Users pull a steel hood forward over the rotor of our dispenser before the pump will run, and push it back to reach the tubes. It needs a handle on its front.

Take the middle of the hood's front face, at the height of its guide rods, as datum. The hood is 67 mm wide and its face 63 mm; the face reaches from 4.5 mm below, or 14.5 mm at its left end, to 5.5 mm above. It is 1 mm sheet, with 3.4 mm holes 12 mm left and 18 mm right, both 1 mm below the datum; screws can only come from inside the hood. As the hood slides out 100 mm, the handle passes over pump plates whose top is 6 mm below the datum. It should not rise above the instrument's roof, 11.5 mm above the datum. When the hood is pushed back, the instrument's cover stands 12 mm behind the hood's face and rises to that roof.

Sprung catches hold the hood at both ends of its travel, and it takes up to 10 N to pull it free. Gloved hands and ethanol wipes are normal. We build 500 instruments a year, with one handle each.

There is no room to grip below, but the hood's top is free for 12 mm behind its face, which takes fingertips only. So the handle is a bar across the front whose middle rises 4 mm above the hood, over 54 mm of width, and fingers hook behind that edge.

- It is milled from 6061-T6 and anodised, so it bears wiping.
- The bar is 65 mm wide and 7 mm thick. It reaches from 4.5 mm below the datum, 1.5 mm clear of the pump plates, to 9.5 mm above, 2 mm under the roof line.
- Two M3 threads in the back, 3.8 mm deep, take the screws from inside. The holes do not break through, so the front stays smooth.
- A 10 N pull at the top edge tips the bar about its lower edge. The screws lie 3.5 mm above that edge, so they share 10 x 14 / 3.5 = 40 N, little for M3.
- Square outer edges can cut gloves, above all the one that fingers hook behind. So every edge that hands reach is rounded by 0.5 mm before the bar is anodised, which leaves 3.5 mm of flat above the hood to pull on. Only the lower back edge, on which the bar tips, stays square; it lies on the hood, out of reach.

The part in FreeCAD (millimetres):

```python
"""Handle."""

import FreeCAD as App
import Part
from FreeCAD import Vector

HOOD_W = 67
HANDLE_SCREWS = [(-12, -1), (18, -1)]
UNC_4 = 2.85
PITCH = {2: 0.4, UNC_4: 0.635, 3: 0.5, 4: 0.7, 8: 1.25}
AFT = Vector(0, 1, 0)


def holes(places, d, depth, axis):
    return [Part.makeCylinder(d / 2, depth, place, -axis) for place in places]


def tapped(places, d, depth, axis):
    """Blind threads, with the tap drill's run-out under them."""
    return (holes(places, d, depth, axis)
            + holes(places, d - PITCH[d], depth + 2.5 * PITCH[d], axis))


def edges_at(shape, *points):
    return [e for e in shape.Edges
            if any(e.CenterOfMass.distanceToPoint(point) < 0.01 for point in points)]


handle = Part.makeBox(HOOD_W - 2, 7, 9.5, Vector(-HOOD_W / 2 + 1, -7, -4.5))
handle = handle.fuse(Part.makeBox(54, 7, 4.5, Vector(-27, -7, 5))).removeSplitter()
handle = handle.makeFillet(2.2, edges_at(handle, Vector(-27, -3.5, 5), Vector(27, -3.5, 5)))

# Rounds for gloved hands; the lower back edge lies on the hood and stays square
corners = edges_at(handle, *[Vector(s * x, -3.5, z) for s in (-1, 1)
                             for x, z in ((HOOD_W / 2 - 1, -4.5), (HOOD_W / 2 - 1, 5), (27, 9.5))])
front = [e for e in handle.Edges if e.CenterOfMass.y < -6.99]
back = [e for e in handle.Edges if e.CenterOfMass.y > -0.01 and e.CenterOfMass.z > -4.49]
handle = handle.makeFillet(0.5, corners + front + back)
handle = handle.cut(tapped([Vector(x, 0, z) for x, z in HANDLE_SCREWS], 3, 3.8, AFT))

result = handle
Part.show(result)
```
